A printed plastic arm link has to be screwed to a robot joint, and taken off again many times. Please design the part that is bonded into the link and makes that connection.

Datum: the joint's parting plane, z = 0, with +z into the link. The joint's output is a flange 57.95 mm across, from z = 0.5 to 9. It has six radial M3 threads at z = 5, the first 30 degrees from a 2 mm pin that stands 2 mm proud of its end at a radius of 26.3 mm. The screws are countersunk, 8 mm long. Cables pass through the middle; keep 47 mm free.

The link's rim is at z = 9.5, 66 mm across, with a 61.5 mm bore for bonding. A rubber cover, held by a fixed ring 64 mm across, reaches over your part as far as z = 9.2. It should only wipe it with its lip.

The peak torque is 7 N m. Outdoors. Fifteen a year.

Threads in printed plastic would not last through repeated service, so the screws go through an aluminium ring and the plastic is only glued.

The front half has a 58 mm bore that slides over the flange, and an outside of 63.4 mm. That is 0.6 mm under the fixed ring, so the rubber cover clears it and only the lip touches. The 2.7 mm wall is deep enough to sink the six M3 heads.

A 2 mm inner lip at z = 9 stops the flange. It has a 2.4 mm hole for the pin, which sets the angle, and leaves 48 mm free for the cables.

The rear half is a 61 mm spigot, 8 mm long with a 1.5 mm wall, which leaves a 0.25 mm glue gap in the link. At 7 N m the glue sees 230 N over about 1,530 mm², or 0.15 MPa.

It is turned from tube and cross-drilled in a jig.

CAD program (CadQuery, mm):

```python
"""Small output ring."""

import math
import cadquery as cq

SEAT, CASE = 58, 47
FLANGE = 9
RING_M, RING_Z = 3, 5
LAND, RING, SPIGOT = 9.5, 64, 61
DOWEL_R = 26.3
SPLIT = 0.5
RING_LIP = 2
RING_EASE = 0.6
DOWEL_D = 2
CLEAR = {3: 3.4}

bore, spigot, lip = SEAT / 2, SPIGOT / 2, CASE / 2 + 0.5
outside = (RING - RING_EASE) / 2  # the band grips the housing's ring; only its lip touches the output's
seat, length = FLANGE, LAND + 8

ring_section = [
    (bore, SPLIT + 0.5),
    (bore + 0.5, SPLIT),
    (outside - 0.4, SPLIT),
    (outside, SPLIT + 0.4),
    (outside, LAND),
    (spigot, LAND),
    (spigot, length - 0.4),
    (spigot - 0.4, length),
    (spigot - 1.5, length),
    (spigot - 1.5, seat + RING_LIP),
    (lip, seat + RING_LIP),
    (lip, seat),
    (bore, seat),
]

part = cq.Workplane("XZ").polyline(ring_section).close().revolve(360, (0, 0), (0, 1))

# countersunk screw holes round the ring
sink = round(2.24 * RING_M + 0.2 * 2, 2)
for k in range(6):
    turn = math.radians(30 + 360 * k / 6)
    x, y = math.cos(turn), math.sin(turn)
    mouth = cq.Plane(origin=(x * outside, y * outside, RING_Z), xDir=(0, 0, 1), normal=(x, y, 0))
    part = part.copyWorkplane(cq.Workplane(mouth)).cskHole(CLEAR[RING_M], sink, 90, depth=outside - bore + 0.6)

# dowel hole through the lip
part = part.copyWorkplane(cq.Workplane("XY", origin=(DOWEL_R, 0, seat + RING_LIP))).hole(DOWEL_D + 0.4, RING_LIP + 0.6)

result = part
```
